Needed: the cover of a small sensor housing on the shank of a leg exoskeleton.

- The housing is 38 x 30 mm with 4 mm corners and 1.8 mm walls. At each short end a snout, 12 mm wide, reaches 29.5 mm from the middle, 3 mm above the centre line. Snouts and rubber grommets are open at the top, level with the rim.
- The board inside lies loose on its seats, with its top 5.4 mm below the rim. It must be held down without stress on its components.
- Two M3 button-head screws, 8 mm either side of the middle and 8 mm below it, pass through cover, board and housing.
- The joint is bedded in silicone sealant, and the cover must not slide while it sets.
- Coats and furniture brush past it. 20 a year.

Two screws have to close the housing and hold the board at once. The cover therefore has two posts, 6 mm across and 5.4 mm long, which reach down to the board round the screws. They press it straight onto its seats and touch nothing else.

The plate follows the housing's outline, snouts included, so it also closes the plugs' channels and keeps the grommets in. It is 1.5 mm thick, and its outer edge has a 0.6 mm chamfer, so cloth slides over it.

A rib 28 mm long and 1.5 mm deep runs inside the upper wall with 0.2 mm of play. With the screws, it keeps the cover in place while the sealant sets.

It is printed in PA12 powder: plate, posts and rib come out as one piece, with no mould.

The model, in CadQuery:

```python
"""Inertial lid."""

import cadquery as cq

CLEAR = {3: 3.4, 4: 4.5, 5: 5.5, 6: 6.6}
UNIT_L, UNIT_W, UNIT_H, UNIT_R, UNIT_WALL, UNIT_FLOOR, UNIT_BOARD_Z = 38, 30, 10, 4, 1.8, 1.5, 3
UNIT_SCREWS, UNIT_SOCKET_Y = [(-8, -8), (8, -8)], 3
SNOUT_END = 29.5
SNOUT_W = 12
BOARD_T = 1.6

snouts = (
    cq.Workplane("XY")
    .center(0, UNIT_SOCKET_Y)
    .rect(2 * SNOUT_END, SNOUT_W)
    .extrude(UNIT_FLOOR)
    .edges("|Z")
    .fillet(1.5)
)

part = (
    cq.Workplane("XY")
    .rect(UNIT_L, UNIT_W)
    .extrude(UNIT_FLOOR)
    .edges("|Z")
    .fillet(UNIT_R)
    .union(snouts)
    .faces(">Z")
    .edges()
    .chamfer(0.6)
)

# locating rib
rib = (
    cq.Workplane("XY")
    .center(0, UNIT_W / 2 - UNIT_WALL - 0.8)
    .rect(UNIT_L - 10, 1.2)
    .extrude(-1.5)
)

posts = (
    cq.Workplane("XY")
    .pushPoints(UNIT_SCREWS)
    .circle(3)
    .extrude(-(UNIT_H - UNIT_BOARD_Z - BOARD_T))
)

result = (
    part.union(rib)
    .union(posts)
    .faces(">Z")
    .workplane(origin=(0, 0, UNIT_FLOOR))
    .pushPoints(UNIT_SCREWS)
    .hole(CLEAR[3])
)
```
